The flat end of a robot's upper arm has a window through which its link screws are driven and its cables laid. This part closes it and forms the arm's outer face. Datum: the shoulder axis at the seat; z along the arm, outward positive.

- Seat: flat, with a half-round end of radius 75 mm about the axis, narrowing along the arm to a step at z = 112.
- Window: radius 59 mm about the axis, radius 30 mm about z = 74, joined by tangents. Its edge is a 2 mm lip with a 2 mm undercut behind.
- Arm's crown to be continued: 22 mm above the seat at the axis, about 15 mm at the step.
- Cables run 8 mm and more behind the seat.

It must come off for service without loosening screws, and survive knocks at arm speed. 150 a year.

The outside is a free crown and the inside needs hooks, at a volume that doesn't carry a mould. So the cover is sintered in PA12 and painted.

It is a shell of 2.5 mm, about 187 mm long, that carries the arm's crown on over the seat. It stops 0.3 mm short of the step, so paint and print tolerance don't make it ride up.

Round the half-round end, the crown meets the side wall at about 100°. Left sharp, that edge could hurt someone, as the arm moves among people. So it is rounded to 3 mm, which leaves 2.3 mm of wall at the corner. The rounding runs out beside the axis, where the crown itself comes down to the seat.

A collar follows the egg-shaped window all round, 0.3 mm inside it and 1.4 mm thick. The egg also fixes which way round the cover goes. The collar ends 7 mm behind the seat, ahead of the cables.

Four barbs hold it: three on the large arc, at the end and on both sides, and one at the tip of the small arc. They reach 0.7 mm past the window's edge. Sloped backs let the cover be prised off.

CAD program (CadQuery, mm):

```python
"""Upper arm cover. The crowned outer face of the arm's flat end; its collar snaps behind the window's edge.
y runs outward along the shoulder axis, and the seat lies at y = 82."""

import math
import cadquery as cq

SPLINE_CIRCLE = 100
LINK_BOLT = 8
COVER_WALL = 2.5
SEAM = 0.3
COLLAR = (0.3, 1.7, 5)  # a cover's collar: its two faces inside the opening, and its length past the catch
LIP = 2
BARB = 0.7
EDGE = 3  # radius of the crown's edge round the half-round end
ROWS = ((-80, -20, 96, 52, 84, 2, 3.2), (-25, -30, 104, 52, 83, 2, 3.2), (30, -48, 104, 46, 75, 2, 3), (85, -64, 100, 26, 68, 2, 2.6),
        (140, -73, 92, 6, 72, 2, 2.2), (190, -75, 79, 0, 75, 2, 2), (214, -67, 68, 0, 67, 2, 2), (231, -60, 60, 0, 60, 2, 2), (246, -60, 60, 0, 60, 2, 2))
RADIUS = 75
SEAT = 82
COVER_END = 112
SMALL_R = 30
SIDE_RADIUS = SPLINE_CIRCLE / 2 + LINK_BOLT + 1
SIDE_FAR = COVER_END - SMALL_R - 8


def polar(r, angle):
    return r * math.cos(math.radians(angle)), r * math.sin(math.radians(angle))


def circle_of(d, count, start=0.0):
    return [polar(d / 2, start + 360 * k / count) for k in range(count)]


def egg(plane, big, small, far):
    """A circle about the origin and a smaller one up the y axis, with their tangents."""
    lean = math.degrees(math.asin((big - small) / far))
    (x0, y0), (x1, y1) = polar(big, lean), polar(small, lean)
    return (
        plane.moveTo(x0, y0)
        .lineTo(x1, far + y1)
        .threePointArc((0, far + small), (-x1, far + y1))
        .lineTo(-x0, y0)
        .threePointArc((0, -big), (x0, y0))
        .close()
    )


def slab(x0, x1, y0, y1, z0, z1):
    """A block between limits."""
    return cq.Workplane("XY").box(x1 - x0, y1 - y0, z1 - z0, centered=False).translate((x0, y0, z0))


def barb(r, catch, angle, z=0.0, wide=12):
    """A barb on a cover's collar, under the catch of an opening of radius r; its back slopes, so that the cover can be prised off."""
    arc = math.degrees(wide / r)
    return (
        cq.Workplane("XY", origin=(0, SEAT, 0))
        .polyline([(r - 1, catch + 0.9), (r + BARB, catch - 0.1 - BARB), (r + BARB, catch - 1.4), (r - 0.5, catch - 4.5), (r - 1, catch - 4.5)])
        .close()
        .revolve(arc, (0, 0, 0), (0, 1, 0))
        .rotate((0, 0, 0), (0, 1, 0), angle - arc / 2)
        .translate((0, 0, z))
    )


def eased(rows, count):
    """Rows at even steps, on curves that pass through the given ones and never overshoot them."""
    steps = [math.hypot(b[0] - a[0], max(abs(v - u) for u, v in zip(a[1:3] + a[4:5], b[1:3] + b[4:5]))) for a, b in zip(rows, rows[1:])]
    rates = [[(v - u) / h for u, v in zip(a, b)] for a, b, h in zip(rows, rows[1:], steps)]
    slopes = [rates[0], *([2 * p * q / (p + q) if p * q > 0 else 0 for p, q in zip(a, b)] for a, b in zip(rates, rates[1:])), rates[-1]]
    out = []
    for i in range(count):
        s, k = i * sum(steps) / (count - 1), 0
        while k < len(steps) - 1 and s > steps[k]:
            s, k = s - steps[k], k + 1
        t, h = s / steps[k], steps[k]
        out.append([(1 + 2 * t) * (1 - t) ** 2 * a + t * (1 - t) ** 2 * h * p + t * t * (3 - 2 * t) * b + t * t * (t - 1) * h * q
                    for a, b, p, q in zip(rows[k], rows[k + 1], slopes[k], slopes[k + 1])])
    return out


def section(z, y0, y1, mid, half, full0, full1):
    """The points of one row's outline."""
    points = []
    for c, s in circle_of(2, 24, -90):
        n, depth = (full1, y1 - mid) if s > 0 else (full0, mid - y0)
        r = (abs(c) ** n + abs(s) ** n) ** (-1 / n)
        points.append(cq.Vector(half * r * c, mid + depth * r * s, z))
    return points


def skin(rows, wall=0.0):
    """A smooth body through the rows; with a wall, the room inside it."""
    rings = [section(*row) for row in eased(rows, 20)]
    if wall:
        inner = []
        for k, points in enumerate(rings):
            low, high = rings[max(k - 1, 0)], rings[min(k + 1, len(rings) - 1)]
            normals = [(points[(i + 1) % len(points)] - points[i - 1]).cross(high[i] - low[i]).normalized() for i in range(len(points))]
            inner.append([p - cq.Vector(n.x, n.y, 0) * (wall / (1 - n.z ** 2)) for p, n in zip(points, normals)])
        rings = inner
    return cq.Solid.makeLoft([
        cq.Wire.assembleEdges([cq.Edge.makeSpline(points, periodic=True, parameters=list(range(len(points) + 1)))])
        for points in rings
    ])


def side_opening(less=0.0):
    """The window under the side cover, wide over the bolt circle, narrower along the arm; drawn out from the crown to the collar's end."""
    plane = cq.Workplane("XZ", origin=(0, SEAT + 40, 0))
    return egg(plane, SIDE_RADIUS - less, SMALL_R - less, SIDE_FAR).extrude(40 + LIP + COLLAR[2])


def bulb_skin(wall=0.0):
    """The arm's skin, trimmed to a half round about its pitch axis, with flat sides that run straight on."""
    r = RADIUS - wall
    round_end = (
        cq.Workplane("XZ", origin=(0, 140, 0))
        .moveTo(-r, 0)
        .threePointArc((0, -r), (r, 0))
        .lineTo(r, COVER_END)
        .lineTo(-r, COVER_END)
        .close()
        .extrude(280)
    )
    return cq.Workplane(obj=skin(ROWS, wall)).intersect(round_end)


collar = side_opening(COLLAR[0]).cut(side_opening(COLLAR[1]))
for angle in (10, 90, 170):
    collar = collar.union(barb(SIDE_RADIUS, -LIP, angle))
collar = collar.union(barb(SMALL_R, -LIP, 270, SIDE_FAR))

spare = slab(-140, 140, SEAT - 20, SEAT, -140, 10)  # stands under the seat until the edge is rounded, so that the rounding ends below the seat
hollow = (
    bulb_skin(COVER_WALL)
    .intersect(slab(-140, 140, SEAT - 1, 140, -140, COVER_END - 3))
    .union(spare)
    .cut(collar)
)
cover = (
    slab(-140, 140, SEAT, 140, -140, COVER_END - SEAM)
    .union(spare)
    .union(collar)
    .intersect(bulb_skin())
    .edges(cq.selectors.NearestToPointSelector((0, 140, -RADIUS)))
    .fillet(EDGE)
    .cut(hollow)
)

result = cover
```
